A cargo drone lands on two level tubes, 28 mm outside, and only their ends should touch the ground. Design the foot for one tube end.

Measured from that end, the tube is free for 189 mm; there a leg fitting begins, which reaches 17 mm below the tube's axis and must stay off the ground. The foot carries 181 N when the loaded aircraft stands and about 1,050 N in a hard landing. It has to grip on rock, wet boards and a vehicle floor, and to protect the cut end of the tube. It should go on without tools or screws, yet stay on when the aircraft is dragged. Sun, frost and mud are everyday conditions. Four per aircraft makes 800 a year.

Grip, cushioning and a push-on fit all point to rubber, and sun and frost to EPDM. At 800 a year a simple two-part mould is reasonable.

The sleeve is 46 mm across, so the tube's axis rides 23 mm up and the leg fitting clears hard ground by 6 mm. It is 110 mm long, which spreads the landing load and leaves room before the fitting.

The bore is 27.2 mm, 0.8 mm under the tube, so the stretched rubber holds by itself. A 1 mm chamfer at each mouth helps it on. It is open right through, and can be pushed on until it stands a little past the tube's cut end.

Eight shallow flutes, about 1.2 mm deep, run along the outside for grip. At both ends the outer edge is chamfered 1.5 mm so that it doesn't catch when dragged. The end that faces the leg fitting needs this most: when the aircraft is dragged along its tubes, the two trailing sleeves meet the ground with that edge first, and a catch on a square edge there would pull them off the tube. With both ends alike, the sleeve can go on either way round.

The part in OpenSCAD (millimetres):

```openscad
// Skid sleeve. z = 0 is its outer end, a little past the tube's cut end; z runs along the tube toward the leg fitting.

$fn = 192;

STRUT_D = 28;
FOOT_D = 46;
FOOT_L = 110;
FLUTES = 8;

r = FOOT_D / 2;
hole = STRUT_D / 2 - 0.4;

// A body of revolution about z, from its (radius, z) corners.
module turned(profile) {
    rotate_extrude()
        polygon(profile);
}

difference() {
    turned([
        [hole + 1, 0], [r - 1.5, 0], [r, 1.5], [r, FOOT_L - 1.5],
        [r - 1.5, FOOT_L], [hole + 1, FOOT_L], [hole, FOOT_L - 1], [hole, 1]
    ]);
    for (i = [0 : FLUTES - 1])
        rotate([0, 0, (i + 0.5) * 360 / FLUTES])
            translate([r + 0.8, 0, 0])
                cylinder(r = 2, h = FOOT_L);
}
```
